Someone lifts an 18 kg lamp unit out of its cart with one hand on each side, and this is the grip for one side. It's welded to half of a wire guard: twelve upright 3.2 mm stainless wires on a 150.1 mm radius, every 15 degrees from -82.5 to +82.5. Two of the rings that stiffen them from inside lie 133 mm apart, the upper one at a good height for the hands, so the load should enter near those levels. Proof load is 350 N upward at the middle, where a separate stay will prop it, and 200 N upward at an end. A hand needs 25 mm behind the grip, on both sides of the stay. Keep within 230 mm of the axis, with no loose ends to snag clothing. It meets UV-C and disinfectant; 400 a year.

I bend it as one closed loop of 8 mm 304 rod, the same steel as the wires, so it welds to them and has no free ends. A wire bender needs no special tool for this, and the loop is closed by one butt weld in the middle of its lower run.

The grip follows a 186 mm radius at the upper ring's level. That leaves 186 - 4 - 151.7 = 30 mm for the fingers and reaches 190 mm from the axis. At both ends the rod turns inward, then down along the outermost wires. These legs give long welds, which take the 200 N when the unit hangs by one end.

At the lower ring's level the rod returns as a bow on a 155.5 mm radius. It touches the ten wires between the legs, with 0.2 mm for the welds to sink, and so shares the lift among them. All corners have a 10 mm radius at the rod's centre.

CAD program (FreeCAD, mm):

```python
"""Grab hoop. Handle of one cage half, a closed loop of rod: the hoop turns in and down at both ends, and returns as a bow round the uprights."""

import FreeCAD as App
import Part
from FreeCAD import Vector
from math import asin, atan, cos, degrees, radians, sin


def polar(radius, angle):
    return radius * cos(radians(angle)), radius * sin(radians(angle))


def arc_middle(start, end, tangent):
    chord = end - start
    length = chord.Length
    chord.normalize()
    return start + (tangent + chord) * (length / (2 * (1 + tangent.dot(chord))))


def bent_leg(points):
    a, b, c, d, e, f, g, h, i = points
    return [Part.Arc(a, b, c), Part.LineSegment(c, d), Part.Arc(d, e, f), Part.LineSegment(f, g), Part.Arc(g, h, i)]


UPRIGHT_OFFSETS = [15 * k - 82.5 for k in range(12)]
WIRE_D = 3.2
CAGE_R = 150.1
RING_Z = (979, 1112, 1248, 1414)
BOW_SET_DOWN = 0.2
HOOP_D, HOOP_R, HOOP_BEND, HOOP_Z, BOW_Z = 8, 186, 10, RING_Z[1], RING_Z[0]
HOOP_HALF = UPRIGHT_OFFSETS[-1]
HOOP_H = HOOP_Z - BOW_Z
BOW_R = CAGE_R + (WIRE_D + HOOP_D) / 2 - BOW_SET_DOWN
HOOP_TURN, BOW_TURN = degrees(asin(HOOP_BEND / (HOOP_R - HOOP_BEND))), degrees(atan(HOOP_BEND / BOW_R))  # what a corner takes of each arc
LEG_R = BOW_R / cos(radians(BOW_TURN))

up = Vector(0, 0, 1)
sides = []
for side in (-1, 1):
    leg, out = Vector(*polar(LEG_R, side * HOOP_HALF), 0), Vector(*polar(1, side * HOOP_HALF), 0)
    low = Vector(*polar(BOW_R, side * (HOOP_HALF - BOW_TURN)), 0)
    knee = leg + up * HOOP_H + out * HOOP_BEND
    turn = out * ((HOOP_R - HOOP_BEND) * cos(radians(HOOP_TURN))) + up * HOOP_H
    high = Vector(*polar(HOOP_R, side * (HOOP_HALF - HOOP_TURN)), HOOP_H)
    foot, shoulder = leg + up * HOOP_BEND, leg + up * (HOOP_H - HOOP_BEND)
    sides.append([
        low, arc_middle(foot, low, up * -1), foot,
        shoulder, arc_middle(shoulder, knee, up), knee,
        turn, arc_middle(turn, high, out), high,
    ])

right, left = sides
curves = bent_leg(left)
curves.append(Part.Arc(left[-1], Vector(HOOP_R, 0, HOOP_H), right[-1]))
curves += bent_leg(right[::-1])
curves.append(Part.Arc(right[0], Vector(BOW_R, 0, 0), left[0]))

# the loop starts at the foot of the upright rod, where the profile sits
path = Part.Wire([curve.toShape() for curve in curves[1:] + curves[:1]])
profile = Part.Wire([Part.Circle(foot, up, HOOP_D / 2).toShape()])
hoop = path.makePipeShell([profile], True, False)

result = hoop
Part.show(result)
```
